Where the arms of a laboratory scissor jack cross or join, a rod must tie the left and right sides together and let the arms swing on it; each jack has four such rods, 8,000 a year. Measured from the rod's middle, each side has two 5 mm thick arms with 6.1 mm holes, their inner faces at 69.75 and 75.35 mm, with nylon rings 1.2 mm thick inside the pair, 0.5 mm between and 1.2 mm outside, and the play of 0.05 mm at each arm face is set during assembly. With the jack nearly closed the two arms on a side push opposite ways with 1.35 kN each, an 8.5 mm screw crosses one of the rods with its axis 8.2 mm away, and folded plate edges stand 91 mm out; the rods meet spills, 70% ethanol and heat from a deck at up to 130 °C.

Bending at the ends decides this rod. The arms' centres are 5.6 mm apart, so 1.35 kN makes 7.5 N m, which is 355 MPa on a 6 mm journal (21.2 mm³). Cold-drawn 304 yields at 400 MPa and stands the cleaning. 

I turn the rod from 7 mm bright bar, leaving the middle at stock size. The step down to 6 mm, 68.5 mm from the middle, is the shoulder for the inner ring. The bar can't be 8 mm: with the screw's 4.25 mm radius it would need 8.25 mm and has 8.2. At 7 mm it clears by about 0.45 mm.

Beyond the journals are M5 studs for lock nuts, which carry none of the arms' push. Each journal stops 0.2 mm inside the outer arm's face, so the nut can take up the play. The studs end at 89 mm, enough for a 6.2 mm high nut and 2 mm short of the plate edges.

CAD program (OpenSCAD, mm):

```openscad
// Tie rod.

$fn = 96;

ARM_T = 5;
SHOULDER_Y = 68.5;
WASHER_T = 1.2;
SHIM_T = 0.5;
PLAY = 0.05;  // at each face of an arm, set with the lock nut
INNER_Y = SHOULDER_Y + WASHER_T + PLAY;
SHIM_Y = INNER_Y + ARM_T + PLAY;
OUTER_Y = SHIM_Y + SHIM_T + PLAY;
ROD_D = 7;
ROD_JOURNAL = 6;
JOURNAL_END = OUTER_Y + ARM_T - 0.2;  // just inside the outer arm, so that the nut can take up the play
STUD_D = 5;
STUD_END = 89;
CHAMFER = 0.5;

module bar(diameter, shoulder, journal) {
    rotate_extrude()
        polygon([
            [0, -STUD_END],
            [STUD_D / 2 - CHAMFER, -STUD_END],
            [STUD_D / 2, -STUD_END + CHAMFER],
            [STUD_D / 2, -JOURNAL_END],
            [journal / 2, -JOURNAL_END],
            [journal / 2, -shoulder],
            [diameter / 2, -shoulder],
            [diameter / 2, shoulder],
            [journal / 2, shoulder],
            [journal / 2, JOURNAL_END],
            [STUD_D / 2, JOURNAL_END],
            [STUD_D / 2, STUD_END - CHAMFER],
            [STUD_D / 2 - CHAMFER, STUD_END],
            [0, STUD_END]
        ]);
}

bar(diameter = ROD_D, shoulder = SHOULDER_Y, journal = ROD_JOURNAL);
```
